This rotor moves 15 m³/h of filtered pool water upward against about 0.07 bar, turned at 2,800 rpm, anticlockwise seen from above, by a motor that gives 0.19 N m. It sits on a vertical 6 mm shaft end, 20 mm long above a shoulder, with a flat 2 mm from the axis and an M3 thread in its tip; measured up from the shoulder, a fixed throat of 70 mm bore runs from 5.5 to 28.5 mm, and a fixed neck 13 mm across ends 0.8 mm below it. Fine silt and chlorine pass through, and 50,000 are needed a year from a mould without side slides.

So much flow at so little pressure suits an axial rotor. It is 68 mm across, which leaves 1 mm at the tips for play and silt.

Three blades rise 12 mm over 85° of turn, a lead of 51 mm. At 46.7 turns a second that is 2.4 m/s, against 1.1 m/s of mean flow through the throat. The difference gives the blades their angle of attack.

Three times 85° leaves 35° between neighbours, so no blade covers another and a two-part mould opens straight along the axis. The parting winds up through the blades.

Glass-filled PP keeps the blades, 2.4 mm thick along the axis, stiff in warm water and does not swell. The 13 mm hub has a D-shaped bore that narrows from 6.4 to 6.0 mm, for draft and a close fit at the top. An M3 screw through the hub's end holds it down on the shoulder.

The model, in build123d:

```python
"""Impeller."""

from math import radians, tan
from build123d import *

WALL = 2.5
DRAFT, LEAST_DRAFT, SHUT_OFF = 1, 0.6, 4  # the last where one half of a mould shuts on the other
IMPELLER_H = 20
THROAT_D = 70
TIP_GAP = 1
BLADES = 3
BLADE_SWEEP = 85
BLADE_RISE = 12
BLADE_Z = 4.5


def level(z):
    return Plane.XY.offset(z)


def rounds(plane, spots, d):
    with BuildSketch(plane) as sketch:
        with Locations(*spots):
            Circle(d / 2)
    return sketch.sketch


def shape(plane, corners):
    """A polygon; a third number rounds that corner."""
    with BuildSketch(plane) as sketch:
        points = [c[:2] for c in corners]
        turning = sum(a[0] * b[1] - a[1] * b[0] for a, b in zip(points, points[1:] + points[:1]))
        Polygon(*(points if turning > 0 else points[::-1]), align=None)
        for x, y, radius in sorted((c for c in corners if c[2:] and c[2]), key=lambda c: c[2]):
            fillet(sketch.vertices().sort_by_distance((x, y, 0))[0], radius)
    return sketch.sketch


def drafted(sketch, length, draft=DRAFT):
    """Prisms on the sketch that narrow as they leave it; a negative length goes backward."""
    prisms = []
    for face in sketch.faces():
        plane = Plane(face)
        prism = Solid.extrude_taper(plane.to_local_coords(face), (0, 0, abs(length)), draft)
        prisms.append(plane.from_local_coords(prism if prism.center().Z * length > 0 else prism.mirror(Plane.XY)))
    return prisms


def bore(sketch, length):
    extrude(sketch, length, mode=Mode.SUBTRACT)


def slope(angle):
    return tan(radians(angle))


def turned(profile, mode=Mode.ADD):
    revolve(shape(Plane.XZ, profile), Axis.Z, mode=mode)


def shaft_end(plane, d, across):
    """A round with a flat toward +x."""
    with BuildSketch(plane) as sketch:
        Circle(d / 2)
        with Locations((across, 0)):
            Rectangle(d, 2 * d, mode=Mode.SUBTRACT)
    return sketch.sketch


def blade(low, high, inner, outer):
    """A helical blade between two heights above its leading edge."""
    return helical(Wire.make_polygon([(inner, 0, low), (outer, 0, low), (outer, 0, high), (inner, 0, high)]))


def under_blade(inner, outer):
    """The room under the middle of a blade, a little longer than it; its end and rim lean out downward."""
    low, high = -14, 1.2
    spread = (high - low) * slope(SHUT_OFF)
    return helical(Wire.make_polygon([(inner, -spread, low), (outer + spread, -spread, low), (outer, 0, high), (inner, 0, high)]), 0.01)


def helical(section, overrun=0):
    steps = [k / 8 * (1 + 2 * overrun) - overrun for k in range(9)]
    return Solid.make_loft([Pos(0, 0, BLADE_Z + BLADE_RISE * u) * Rot(0, 0, -BLADE_SWEEP * u) * section for u in steps])


with BuildPart() as impeller:
    turned([(0, 0), (6.4, 0), (6.5, BLADE_Z), (6.2, IMPELLER_H + WALL, 1.5), (0, IMPELLER_H + WALL)])
    root = drafted(rounds(level(IMPELLER_H), [(0, 0)], 13.5), BLADE_Z - 1 - IMPELLER_H, LEAST_DRAFT)[0] & under_blade(5.5, 9)  # drafted the other way under each blade
    add([Rot(0, 0, 360 * k / BLADES) * root for k in range(BLADES)])
    add([Rot(0, 0, 360 * k / BLADES) * blade(0, 2.4, 5, THROAT_D / 2 - TIP_GAP) for k in range(BLADES)])
    add(drafted(shaft_end(Plane.XY, 6.42, 5.42), IMPELLER_H + 0.2, LEAST_DRAFT), mode=Mode.SUBTRACT)
    bore(rounds(Plane.XY, [(0, 0)], 3.4), 30)

result = impeller.part
```
